Four small motors in a floor robot, two for the wheels and two for the brushes, share one first gear. Please design it.

Datum: the motor's mounting face, z along the shaft.

- Shaft: 2 mm steel, round up to z 3. From there to its end at z 8 it has a flat 0.75 mm from the axis.
- Mating gears: moulded plastic, module 0.5, 20 degrees, profile shift -0.3. The wheel drive has 22 teeth at 8 mm centre distance, meshing from z 4.2 to 7.5. The brush drive has 36 teeth at 11.5 mm, meshing from z 3 to 7.5.
- Speed: up to 6,000 rpm, both ways in the wheel drives.
- Torque: 5.3 N mm at peak.
- Greased, closed gearbox. Motors arrive with bare shafts, and their bearings must not take a heavy pressing force.

That makes 200,000 pieces a year.

Both centre distances call for 10 teeth: 0.5 x (10 + 22) / 2 = 8 and 0.5 x (10 + 36) / 2 = 11.5. The mates' shift of -0.3 is met with +0.3. That thickens the small teeth at their roots and lessens undercut.

This gear turns fastest and each of its teeth meshes most often, so it is metal. Brass C360 cuts quickly from bar and runs well against plastic. The blank is turned and drilled, the flatted bore broached and the teeth hobbed.

- **Length:** 4.5 mm, from the shaft's shoulder at z 3 to z 7.5. It covers both mates.
- **Bore:** 2.03 mm with a matching flat. It slides on by hand up to the shoulder, so the motor's bearings take no pressing force. The flat carries the torque and retaining compound holds the gear in place.
- **Strength:** 5.3 N mm at 2.5 mm radius is 2.1 N on a tooth. About 1 mm of brass remains between bore and tooth root.

The part in build123d (millimetres):

```python
"""Pinion. Slides on the motor's flatted shaft up to the shoulder, and is fixed with retaining compound.

Here z = 0 is the shaft's shoulder, 3 mm out from the motor's mounting face."""

import math
from build123d import *

FINE = 0.5
SHIFT = 0.3
BACKLASH = 0.06
PINION_TEETH = 10
FACE = 4.5
MOTOR_SHAFT_D = 2
MOTOR_FLAT = 0.75
PINION_PLAY = 0.03
CUT = Mode.SUBTRACT
SIDES = (1, -1)


def tan(degrees):
    return math.tan(math.radians(degrees))


def polar(r, degrees, x=0, y=0):
    return x + r * math.cos(math.radians(degrees)), y + r * math.sin(math.radians(degrees))


def turned(profile, arc=360, start=0, fillets=None):
    """A profile of (radius, z) points, turned about z; `fillets` gives the radius at some of these points."""
    with BuildPart() as body:
        with BuildSketch(Plane.XZ.rotated((0, 0, start))) as section:
            Polygon(*profile, align=None)
            for corner, r in (fillets or {}).items():
                fillet(section.vertices().sort_by_distance(corner)[0], r)
        revolve(axis=Axis.Z, revolution_arc=arc)
    return body.part


def peg(d, z0, z1, draft=0):
    """A round feature, d across at z0, that narrows toward z1 by its draft."""
    return turned([(0, z0), (d / 2, z0), (d / 2 - abs(z1 - z0) * tan(draft), z1), (0, z1)])


def bar(profile, x0, x1):
    """A profile of (y, z) points, drawn out along x."""
    with BuildPart() as body:
        with BuildSketch(Plane.YZ.offset(x0)):
            Polygon(*profile, align=None)
        extrude(amount=x1 - x0, dir=(1, 0, 0))
    return body.part


def toothed(module, teeth, shift):
    """Outline of a 20 degree spur gear. A pinion (shift > 0) has a tooth on +x, a wheel a gap."""
    pitch, pressure = module * teeth / 2, math.radians(20)
    base, tip, root = pitch * math.cos(pressure), pitch + module * (1 + shift), pitch - module * (1.25 - shift)
    involute = lambda angle: math.tan(angle) - angle
    thick = module * (math.pi / 2 + 2 * shift * math.tan(pressure)) - BACKLASH
    half = lambda r: math.degrees(thick / 2 / pitch + involute(pressure) - involute(math.acos(min(base / r, 1))))
    start, step = max(base, root), 360 / teeth
    flank = [start, (start + tip) / 2, tip]
    edges = []
    for k in range(teeth):
        at = step * (k + 0.5 * (shift < 0))
        for way in SIDES:
            edges.append(Edge.make_three_point_arc(*[polar(r, at + way * half(r)) for r in flank]))
            if root < base:
                edges.append(Edge.make_line(polar(root, at + way * half(base)), polar(base, at + way * half(base))))
        edges.append(Edge.make_line(polar(tip, at - half(tip)), polar(tip, at + half(tip))))
        edges.append(Edge.make_line(polar(root, at + half(start)), polar(root, at + step - half(start))))
    return Face(Wire(edges))


def teeth_of(module, teeth, shift, z0, z1):
    with BuildPart() as ring:
        extrude(Pos(0, 0, z0) * toothed(module, teeth, shift), z1 - z0, dir=(0, 0, 1))
    return ring.part


def flatted(d, flat, z0, z1, draft=0):
    """A round section with one flat, `flat` from its middle, that narrows toward z1 by its draft."""
    with BuildPart() as body:
        add(peg(d, z0, z1, draft))
        with Locations(Rot(0, 0, -90)):
            add(bar([(flat, z0), (flat - abs(z1 - z0) * tan(draft), z1), (d, z1), (d, z0)], -d, d), mode=CUT)
    return body.part


with BuildPart() as gear:
    add(teeth_of(FINE, PINION_TEETH, SHIFT, 0, FACE))
    add(flatted(MOTOR_SHAFT_D + PINION_PLAY, MOTOR_FLAT + PINION_PLAY / 2, 0, FACE), mode=CUT)

result = gear.part
```
